To tension a mower's rubber track, an M10 screw pushes each end axle outward along a hollow beam, and this piece is the screw's fixed abutment. It stands across the beam between two cheeks 92 mm apart, under a top plate whose underside lies 39 mm above the screw's axis; one upper corner of the beam is a bend with an inside radius of 4 mm, the other a weld. The screw bears back with up to 3 kN, guide lugs on the track pass 57 mm below its axis, the place is wet and muddy, and 2,000 are needed a year.

The screw's push bends this piece like a short bridge between the cheeks. As S235 plate 12 mm thick it sees 3,000 × 92 / 4 = 69 N m across a section of 62 less the 10 mm hole. That gives 69,000 / (52 × 12² / 6) = 55 MPa. At 4 mm it would be about 500 MPa, far past yield.

The same 12 mm hold the M10 thread directly, 1.2 diameters deep, so no nut has to be welded on. The thread is tapped after laser cutting and masked from the powder coat.

The plate fills the full 92 between the cheeks, for a weld on each side. It reaches from the top plate down to 23 below the screw, well clear of the lugs. Both upper corners are cut off by 6 mm, which clears the bend on one side and the weld on the other. Being symmetrical, it fits either way round.

The model, in CadQuery:

```python
"""Tension plate."""

import cadquery as cq

PLATE = 4
HEAVY = 12
BEAM_TOP = 146
WALL_FOOT = BEAM_TOP - PLATE
BEAM_HALF_W = 50
BEAM_GAP = 2 * (BEAM_HALF_W - PLATE)
TENSION_PLATE_H = 62
CARCASS = 12
TREAD = 14
TRACK_IN = CARCASS + TREAD
WHEEL_R = 77
AXLE_Z = TRACK_IN + WHEEL_R

half, top = BEAM_GAP / 2, WALL_FOOT - AXLE_Z
plate = (
    cq.Workplane("XY")
    .center(0, top - TENSION_PLATE_H / 2)
    .rect(2 * half, TENSION_PLATE_H)
    .extrude(HEAVY)
    .edges("|Z and >Y")
    .chamfer(PLATE + 2)
    .faces(">Z")
    .workplane(origin=(0, 0, 0))
    .hole(10)
)

result = plate
```
